- Closes the gap between a fixed plastic bowl under a drone's motor and the motor's spinning ring, to keep out most spray and chaff.
- Datum: the rotor's axis, and the height of the arm tube's axis.
- Bowl: black ASA, rim at height 29.5 mm, outside radius 86, wall 2.5. The collar is joined to it for good.
- Spinning ring: radius 75, lower edge at height 56. It must never touch.
- On the inboard side an aluminium mount, 62 mm wide, comes in with its top at height 30. Motor leads cross above it, within 23 mm of the middle.
- A controller box begins 80 mm inboard of the axis.
- No load but air and handling.
- Full sun, chemicals, daily hosing.
- 1,600 a year.

The collar has to narrow from the bowl's 86 mm radius to the ring's 75 in about 26 mm of height. A moulded cone does that, ending at radius 76.5 and height 53, which leaves 3 mm under the ring. I use ASA: it stands sunlight, and it welds to the bowl, which is the same plastic.

For the weld, a flat face sits on the rim, and a 3 mm deep spigot drops inside it with 0.2 mm of play to centre the collar. Ultrasonic welding then needs no screws near the rotor. Two flat faces would melt only in patches, and the collar could come loose under the rotor. So a pointed ridge (an energy director) runs along the whole face to start the melt, 0.5 mm high and 1 mm wide at its foot, at radius 84.75, the middle of the bowl's wall. It melts down in the weld, and the face then settles on the rim.

A gap 66 to 68 mm wide on the inboard side lets the mount and the leads through. It also removes the part of the ring that would reach the controller box. Outside and inside both taper upward, so the part leaves a plain two-part tool. One 4 mm vent is drilled half way up the outer side.

The model, in CadQuery:

```python
"""Pod collar."""

import cadquery as cq

MOUNT_W = 62
GUARD_WALL = 2.5
GUARD_R = 86
GUARD_RIM = 29.5
COLLAR_TOP = (76.5, 53)
COLLAR_VENT = 4
RIDGE_R, RIDGE_W, RIDGE_H = GUARD_R - GUARD_WALL / 2, 1, 0.5  # the energy director, drawn as moulded; it melts into the bowl's rim

Y = cq.Vector(0, 1, 0)
COLLAR_PROFILE = [(GUARD_R, GUARD_RIM), (GUARD_R, GUARD_RIM + 1.5), COLLAR_TOP, (COLLAR_TOP[0] - 2.7, COLLAR_TOP[1]), (GUARD_R - 4.8, GUARD_RIM + 6), (GUARD_R - 4.6, GUARD_RIM - 3),
                  (GUARD_R - GUARD_WALL - 0.3, GUARD_RIM - 3), (GUARD_R - GUARD_WALL - 0.2, GUARD_RIM),
                  (RIDGE_R - RIDGE_W / 2, GUARD_RIM), (RIDGE_R, GUARD_RIM - RIDGE_H), (RIDGE_R + RIDGE_W / 2, GUARD_RIM)]


def collar_gap():
    w = MOUNT_W / 2 + 2
    return (
        cq.Workplane("YZ", origin=(-50, 0, 0))
        .polyline([(-w - 1, GUARD_RIM - 4), (w + 1, GUARD_RIM - 4), (w, COLLAR_TOP[1] + 1), (-w, COLLAR_TOP[1] + 1)])
        .close()
        .extrude(-50)
    )


def collar_vent():
    """One, half way up its outer side."""
    low, high = (cq.Vector(r, 0, z) for r, z in COLLAR_PROFILE[1:3])
    way = (high - low).cross(Y).normalized()
    start = (low + high) * 0.5 - way
    return (
        cq.Workplane(cq.Plane(origin=start, xDir=Y, normal=way))
        .circle(COLLAR_VENT / 2)
        .extrude(GUARD_WALL + 0.5 + 1)
    )


def collar_moulding():
    return (
        cq.Workplane("XZ")
        .polyline(COLLAR_PROFILE)
        .close()
        .revolve(360, (0, 0, 0), (0, 1, 0))
        .cut(collar_gap())
    )


def make_pod_collar():
    return collar_moulding().cut(collar_vent())


result = make_pod_collar()
```
